A shell round a drone's battery space, between centre plate and cargo bay. x forward from the aircraft's centre, z from the ground, mm.
- Top meets the plate's underside at z = 403.5.
- The battery tray (underside z = 299) hangs from the plate, just above the shell's floor; M4 heads at (30, ±78), (-132, ±78); M3 screw ends at (-70, ±73), (72, ±73).
- The bay pushes up at z = 297, with spigots 7 mm across and 2 mm long at (36, ±86), (-122, ±86); their diagonal pitch may be 0.7 out.
- A removable battery cover, inner sides at y = ±95, starts at a seam through (-41, 410), (-63, 341), (-58, 290), and needs guiding.
- The cargo box's lid, z = 279, x = -136 to 18, must not lift.
- M3 canopy screws at (130, ±45) are driven from below and must stay captive.
- Leg brackets, 42 wide, pass the sides at x = -14 above z = 384.
- Leads drop at (55, ±79), through grommets whose 16 mm lips stand 2 mm below the tray. Others leave through the sides to the legs, at x = -14 and about z = 350.
- Ten a year.

Most of this piece is interfaces on a thin skin, so it is sintered nylon with 2 mm walls, painted.

The floor lies between tray and bay, which clamp it and so fix the shell without screws of its own, as long as the bay's spigots stop short of the tray. At 2 mm they are as long as the floor is thick, so if the floor prints thin they meet the tray first and the shell is loose. The bay's designer is therefore asked to shorten them to 1.2 mm: sintering scatters by about 0.3 mm on each part, and a 1.7 mm floor over 1.5 mm spigots still leaves 0.2 mm. The floor's middle is open, 138 mm wide and out to the tail, which leaves a frame at the front and sides. The spigot holes are 8 mm: that 1 mm of play absorbs the 0.7 mm scatter. Holes of 8.4 mm clear the M4 heads.

Two rails, 2.5 mm thick, hang to z = 280 and hold the box down with 1 mm of play; their rear ends are ramped. Behind the seam, upright guides stand 0.3 mm inside the cover's walls.

Under each front canopy screw is a 6.6 mm pocket with a 3.2 mm key hole: a key passes, the head doesn't. The sides are notched for the leg brackets, with a narrower slot below, and the floor is slotted for the leads.

The part in CadQuery (millimetres):

```python
"""Body. Two pockets keep the canopy's front screws captive over their key holes; two rails reach into the bay and hold the box down."""

import cadquery as cq

ARM_Z = 433
WALL = 2
M4_CLEAR = 4.5
ARM_H = 45
PLATE_T = 3
SOCKET_FLOOR = 4
SOCKET_Z = ARM_Z - ARM_H / 2 - SOCKET_FLOOR
LOWER_Z = SOCKET_Z - PLATE_T
BAY_PASS = (55, 79)
GROMMET_D = 16
CANOPY_SCREWS = [(x, s * y) for x, y in ((130, 45), (-139, 55)) for s in (1, -1)]
HANGERS = [(x, s * 78) for x in (30, -132) for s in (1, -1)]
BAY_SCREWS = [(x, s * 86) for x in (36, -122) for s in (1, -1)]
BODY_W, BODY_Z, TAIL_X = 97, 297, -148
BODY = [(143, 86, LOWER_Z), (95, BODY_W, LOWER_Z), (86, BODY_W, BODY_Z),
        (-138, BODY_W, BODY_Z), (TAIL_X, 84, BODY_Z)]
COVER_SEAM = [(-41, 410), (-63, 341), (-58, 290)]
BAY_SPIGOT = 7
RAIL_Z = 212
BAY_SPIGOT_HOLE = BAY_SPIGOT + 1  # in the body's floor, with room for the scatter of two long prints
BOX_X = -59
BOX_L = 154
BOX_H = 62
SEAL_GAP = 2
LID_T = 3
LID_TOP = BOX_H + SEAL_GAP + LID_T
BOX_PLAY = 1
CRADLE_SCREWS = [(x, s * 73) for x in (-70, 72) for s in (1, -1)]
LEG_X = -14
BRACKET_W = 42
SIDES = (1, -1)


def both_sides(half):
    """A closed outline from its left half."""
    return [*half, *[(x, -y) for x, y in reversed(half) if y]]


def upright(points, y, t):
    """A plate that stands along x, t thick to either side of y."""
    return cq.Workplane("XZ", origin=(0, y, 0)).polyline(points).close().extrude(t, both=True)


def block(xs, ys, zs):
    size = [abs(b - a) for a, b in (xs, ys, zs)]
    return cq.Workplane("XY").box(*size).translate((sum(xs) / 2, sum(ys) / 2, sum(zs) / 2))


def rod(points, z, d, length):
    """Round stock that rises from z, or sinks if length is negative."""
    return cq.Workplane("XY", origin=(0, 0, z)).pushPoints(points).circle(d / 2).extrude(length)


def faceted(wall, top):
    """The faceted body up to top, with its other faces moved in by wall."""
    nose, cheek, chin, hip, tail = (cq.Vector(*p) for p in BODY)
    facets = [
        (chin, cq.Vector(0, 0, -1)),
        (nose, cq.Vector(0, 1, 0).cross(nose - chin)),
        (tail, cq.Vector(-1, 0, 0)),
    ]
    slant = (chin - nose).cross(cheek - nose)
    for s in SIDES:
        for p, n in (
            (nose, slant),
            (chin, cq.Vector(0, 1, 0)),
            (tail, cq.Vector(tail.y - hip.y, hip.x - tail.x, 0)),
        ):
            facets.append((cq.Vector(p.x, s * p.y, p.z), cq.Vector(n.x, s * n.y, n.z)))
    solid = cq.Workplane("XY").box(400, 300, top, centered=(True, True, False))
    for point, normal in facets:
        plane = cq.Plane(origin=point, normal=normal)
        solid = solid.cut(cq.Workplane(plane).workplane(offset=-wall).rect(1600, 1600).extrude(800))
    return solid


inner_y, keys, key_z = BODY_W - WALL, CANOPY_SCREWS[:2], LOWER_Z - 0.5
rail, box_front = RAIL_Z + LID_TOP + BOX_PLAY, BOX_X + BOX_L / 2
pockets = rod(keys, key_z, 10, -30).intersect(faceted(WALL / 2, LOWER_Z + 1))
behind_seam = [*COVER_SEAM, (-200, COVER_SEAM[-1][1]), (-200, COVER_SEAM[0][1])]
floor = cq.Workplane("XY", origin=(0, 0, BODY_Z))

part = (
    faceted(0, LOWER_Z)
    .cut(faceted(WALL, LOWER_Z + 1))
    .union(pockets)
    .cut(rod(keys, key_z, 6.6, -7.5))
    .cut(rod(keys, key_z, 3.2, -40))
    .cut(upright(behind_seam, 0, 120))
    .union(
        floor.polyline(both_sides([(-50, inner_y - 0.3), (-134, inner_y - 0.3), (-143, 83)]))
        .close()
        .extrude(WALL)
    )
    .cut(block((-160, 70), (-69, 69), (BODY_Z, BODY_Z + WALL)).edges("|Z").fillet(6))
)
for s in SIDES:
    guide = [(-30, BODY_Z), (-50, 336), (-70, 336), (-132, 308), (-132, BODY_Z)]
    hold = [(-133, BODY_Z), (-133, rail + 4), (-121, rail), (box_front, rail), (box_front, BODY_Z)]
    part = (
        part.union(upright(guide, s * (inner_y - 1.8), 1.5))  # guides the cover
        .union(upright(hold, s * 70.25, 1.25))
        .union(block((-57, -48), (s * (inner_y - 1), s * inner_y), (BODY_Z, 330)))
        .cut(block((LEG_X - BRACKET_W / 2 - 0.5, LEG_X + BRACKET_W / 2 + 0.5), (s * 90, s * 100), (380, LOWER_Z)))
        .cut(block((LEG_X - 7, LEG_X + 7), (s * 90, s * 100), (336, 380)))
    )
part = part.cut(
    floor.pushPoints([(BAY_PASS[0], s * (BAY_PASS[1] - 8)) for s in SIDES])
    .slot2D(16 + GROMMET_D + 2, GROMMET_D + 2, 90)
    .extrude(WALL)
)
for points, d in ((HANGERS, 8.4), (BAY_SCREWS, BAY_SPIGOT_HOLE), (CRADLE_SCREWS, M4_CLEAR)):
    part = part.cut(rod(points, BODY_Z, d, WALL))

result = part
```
